In a capacitance pressure cell, this plate holds the fixed electrodes 0.03 mm from a 38 mm alumina diaphragm that moves only 0.0096 mm at full scale, and it stops the diaphragm at 2.6 bar overload. Taking its centre and the face toward the diaphragm as datum, sealing glass joins the two outside 30 mm diameter; the electrodes are a 12 mm disc and a narrow ring of 27 mm, and 0.8 mm pins are brazed through at x = 3, 13.5 and −16.5 mm on y = 0. A 5 × 1.5 mm getter pellet on a spring 3.2 mm wide and 2.03 mm long sits under a 9 mm lid on the back at (0, 10) and must reach the sealed vacuum in front; the back sees 1 bar at 100 °C, another part lies 7.3 mm behind the datum face, and 3,000 plates are needed a year.

The plate must expand with the diaphragm, so it is alumina too, 38 mm across. It is pressed with its holes, fired, and lapped flat, since the gap is only 0.03 mm.

Stiffness sets the 5 mm thickness. The atmosphere bows the free 30 mm by p·a⁴/(64·D) = 0.1 × 15⁴/(64 × 4.05 × 10⁶) = 0.00002 mm, about 0.2% of full travel, so changes in the weather hardly show.

Pellet and spring need 3.53 mm. A pocket 5.5 mm wide and 3.5 mm deep, with the thickness of the lid's sealing glass, holds them and leaves a 1.5 mm floor. A 1 mm channel through that floor opens at 10 mm radius, between the disc's edge at 6 mm and the ring at 13.5 mm, so it cuts neither electrode.

The pin holes are 0.9 mm, which leaves 0.05 mm all round for braze.

The part in build123d (millimetres):

```python
"""Reference plate."""

from build123d import *

CELL_D = 38
CELL_T = 5
FREE_D = 30
DISC_D, RING_D = 12, FREE_D - 3  # the measuring and the reference electrode: 42 and 40 pF at rest, with their fringes
LEADS = [(DISC_D / 4, 0), (RING_D / 2, 0), (-16.5, 0)]
LEAD_HOLE = 0.9
GETTER_AT, POCKET_D, POCKET_DEPTH, CHANNEL_D = (0, 10), 5.5, 3.5, 1
UP = (Align.CENTER, Align.CENTER, Align.MIN)
stock = 0

with BuildPart() as plate:
    with Locations((0, 0, -stock)):
        Cylinder(CELL_D / 2, CELL_T + 2 * stock, align=UP)
    with Locations(LEADS):
        Hole(LEAD_HOLE / 2)
    with Locations((*GETTER_AT, CELL_T)):
        CounterBoreHole(CHANNEL_D / 2, POCKET_D / 2, POCKET_DEPTH)

result = plate.part
```
